Each electrolyzer cell needs a frame that bears the stack's clamping force round the cathode, insulates one cell from the next and backs a rubber seal moulded onto it in one piece; 13,800 a year. From the centre, it surrounds carbon paper of 180 × 110 mm, to be squeezed from 1.15 to 0.9 mm, with a 1 mm gutter and a 2 mm rubber band round it, which also encloses a 5 mm wide bay with its round end centred on (−101, 16.5); 1.5 mm rubber rings, 0.5 mm back from the bore, surround two rows of eight 12 mm water channels at 22 mm pitch, y = ±69, and a 6 mm hydrogen channel at (−101, 32.5). Guide pins of 6 mm stand at (104, 60) and (−104, −45), and rod sleeves leave 234 × 188 mm; it bears up to 453 kN at 80 °C, while hydrogen at up to 50 bar drives the band outward.

The frame is the hard stop in a soft joint: its 0.9 mm thickness sets how far paper and rubber are squeezed. It must insulate and creep little when hot, so it is PPS with 40% glass, injection moulded for 13,800 a year.

After all openings, about 14,000 mm² bears the clamp: 453,000 / 14,000 = 32 MPa when warm. The outline of 223 × 177 mm therefore fills most of the room between the sleeves.

Its walls follow the rubber's outer edge: a window of 186 × 116 mm with its bay, and holes of 16 and 10 mm round the channels. At least 3 mm of frame stands between the window and any hole. Between the water holes, fingers 6 mm wide carry the band's thrust to the rim, at proof 5 × 22 × 0.9 = 99 N each, or 99 / (6 × 0.9) = 18 MPa.

Slits of 1 mm let the rubber flow from the band to every ring. The pin holes are 6.6 mm.

The model, in CadQuery:

```python
"""Sealing frame. It carries the clamp, stops the squeeze, and walls in the cathode's band and each channel's ring.
On the long sides, fingers between the rings carry the band's thrust to the rim."""

import cadquery as cq

ROD_PITCH_Y = 65
CELL_L, CELL_W, CELL_CORNER = 224, 178, 7
SOFT_INSET = 0.5  # membrane and sealing frame stand back from the titanium edges
CATHODE_T = 0.9
ACTIVE_L = 180
ACTIVE_W = 110
WATER_HOLE, WATER_HOLES, WATER_PITCH, WATER_Y = 12, 8, 22, 69  # supply and return channels
GAS_HOLE, GAS_X, GAS_Y = 6, -101, ROD_PITCH_Y / 2  # hydrogen channel
GAS_SPAN = 16
GAS_OPENING_AT, GAS_MIDDLE = (GAS_X, GAS_Y - GAS_SPAN), (GAS_X, GAS_Y - GAS_SPAN / 2)
SEAL_BAND, SEAL_RING, SEAL_BAY = 2, 1.5, 5  # 3 of frame or more stand between the cathode's band and any ring
GUTTER, SEAL_ROOM = 1, 0.5  # the rubber bulges 0.5 inward; the rest of the gutter leads hydrogen to the bay
GUTTER_R = 5  # the band's corners centre the carbon paper
TIE_W = 1  # the rubber reaches each ring through a slit, which it plugs: 0.8 MPa on its bond at the proof
GUIDE_HOLE_SOFT = 6.6
GUIDES = [(104, 60), (-104, -45)]  # uneven, so that a layer fits one way only


def channel_discs(room=0):
    """The water channels and the hydrogen channel, each wider by so much all round."""
    return (
        cq.Workplane("XY")
        .rarray(WATER_PITCH, 2 * WATER_Y, WATER_HOLES, 2)
        .circle(WATER_HOLE / 2 + room)
        .extrude(CATHODE_T)
        .pushPoints([(GAS_X, GAS_Y)])
        .circle(GAS_HOLE / 2 + room)
        .extrude(CATHODE_T)
    )


def cathode_room(room=0):
    """The carbon paper's place, its gutter and the bay under the next separator's opening, wider by so much all round."""
    rim, bay_y = GUTTER + room, GAS_OPENING_AT[1]
    bay_w = SEAL_BAY + 2 * room
    mouth_x = -ACTIVE_L / 2 - rim
    bay = (
        cq.Workplane("XY")
        .center(GAS_X / 2, bay_y)
        .slot2D(-GAS_X + bay_w, bay_w)
        .extrude(CATHODE_T)
    )
    return (
        cq.Workplane("XY")
        .rect(ACTIVE_L + 2 * rim, ACTIVE_W + 2 * rim)
        .extrude(CATHODE_T)
        .edges("|Z")
        .fillet(GUTTER_R + room)
        .union(bay)
        .edges("|Z")
        .edges(
            cq.selectors.BoxSelector(
                (mouth_x - 1, bay_y - bay_w / 2 - 1, -1),
                (mouth_x + 1, bay_y + bay_w / 2 + 1, CATHODE_T + 1),
            )
        )
        .fillet(SEAL_BAND + GUTTER - room)
    )


def seal_ties():
    return (
        cq.Workplane("XY")
        .rarray(WATER_PITCH, 1, WATER_HOLES, 1)
        .rect(TIE_W, 2 * WATER_Y)
        .extrude(CATHODE_T)
        .pushPoints([GAS_MIDDLE])
        .rect(TIE_W, GAS_SPAN)
        .extrude(CATHODE_T)
    )


guide_holes = cq.Workplane("XY").pushPoints(GUIDES).circle(GUIDE_HOLE_SOFT / 2).extrude(CATHODE_T)

frame = (
    cq.Workplane("XY")
    .rect(CELL_L - 2 * SOFT_INSET, CELL_W - 2 * SOFT_INSET)
    .extrude(CATHODE_T)
    .edges("|Z")
    .chamfer(CELL_CORNER)
    .cut(guide_holes)
    .cut(cathode_room(SEAL_BAND))
    .cut(channel_discs(SEAL_ROOM + SEAL_RING))
    .cut(seal_ties())
)

result = frame
```
